- Carries one claw of a robot's sack gripper under two beams. Two per gripper, 400 a year.
- Datum: the claw shaft's axis in plan, x = 0, x outward; y = 0 midway between the beams.
- Beams: 40 mm wide at y = ±120, resting on top; M6 slot nuts, screwed from below.
- Bearing blocks: two, 12 mm thick, at y = ±36.5 underneath, with M6 threads at x = −53 and 75.
- The claw's linkage and the blocks' posts pass up through the plate: keep x = −27 to 59 free for |y| < 45. Further posts stand just outside x = 92, and the fillets at their feet begin at x = 86.3.
- The claw puts 340 N down and a 75 N m moment about y into the blocks.
- Every gram comes off the sack the robot can lift.

The load enters near the middle and leaves at the beams, and the middle must stay open. That makes a rectangular frame, 150 x 264 mm, with 22 mm rims, laser-cut from 15 mm 6061-T6.

Each block bridges the opening and is screwed to the inner and outer rim, 128 mm apart. The moment gives 75 / 0.128 = 586 N on a rim, and the weight adds 170. With half of that at each block, 83.5 mm from the beam, the rim sees 32 N m. Beside the 6.6 mm screw hole its section of 15.4 x 15 mm has 578 mm³, so the stress is 55 MPa.

The opening is 106 x 220 mm, more than the linkage asks, and what it removes is weight saved. The outer edge stops at x = 86, 0.3 mm short of the fillets at the outer posts' feet.

The eight clearance holes for M6 are drilled in a jig. They leave the screws 0.6 mm of play, so it is the claw shaft that lines up the two blocks' bores: it stands in both while their screws are tightened. The plate is tumbled and anodised.

The part in CadQuery (millimetres):

```python
"""Cross plate."""

import cadquery as cq

CLEARANCE = {3: 3.4, 4: 4.5, 5: 5.5, 6: 6.6, 8: 9, 10: 11, 12: 13.5, 14: 15.5, 16: 17.5}  # ISO 273, medium


def grid(xs, ys):
    return [(x, y) for x in xs for y in ys]


def both(size):
    return (-size, size)


BEAM_Y = 120
CROSS_T = 15
TRUNNION = (60, 54.5, 18)
CROSS_FROM, CROSS_TO, CROSS_HALF, CROSS_RIM = -64, 86, 132, 22
BLOCK_T, BLOCK_SCREWS_X = 12, (CROSS_FROM + CROSS_RIM / 2, CROSS_TO - CROSS_RIM / 2)
BLOCK_Y = TRUNNION[0] / 2 + 0.5 + BLOCK_T / 2
CROSS_BLOCK_HOLES = grid(BLOCK_SCREWS_X, both(BLOCK_Y))
CROSS_BEAM_HOLES = grid((BLOCK_SCREWS_X[0], 32), both(BEAM_Y))


def oblong(x0, x1, y0, y1, r):
    """A block of the plate's thickness with rounded upright edges."""
    return (
        cq.Workplane("XY", origin=((x0 + x1) / 2, (y0 + y1) / 2, 0))
        .rect(x1 - x0, y1 - y0)
        .extrude(CROSS_T)
        .edges("|Z")
        .fillet(r)
    )


plate = oblong(CROSS_FROM, CROSS_TO, *both(CROSS_HALF), 6).cut(
    oblong(CROSS_FROM + CROSS_RIM, CROSS_TO - CROSS_RIM, *both(CROSS_HALF - CROSS_RIM), 8)
)
holes = (
    cq.Workplane("XY")
    .pushPoints(CROSS_BLOCK_HOLES + CROSS_BEAM_HOLES)
    .circle(CLEARANCE[6] / 2)
    .extrude(CROSS_T)
)

result = plate.cut(holes)
```
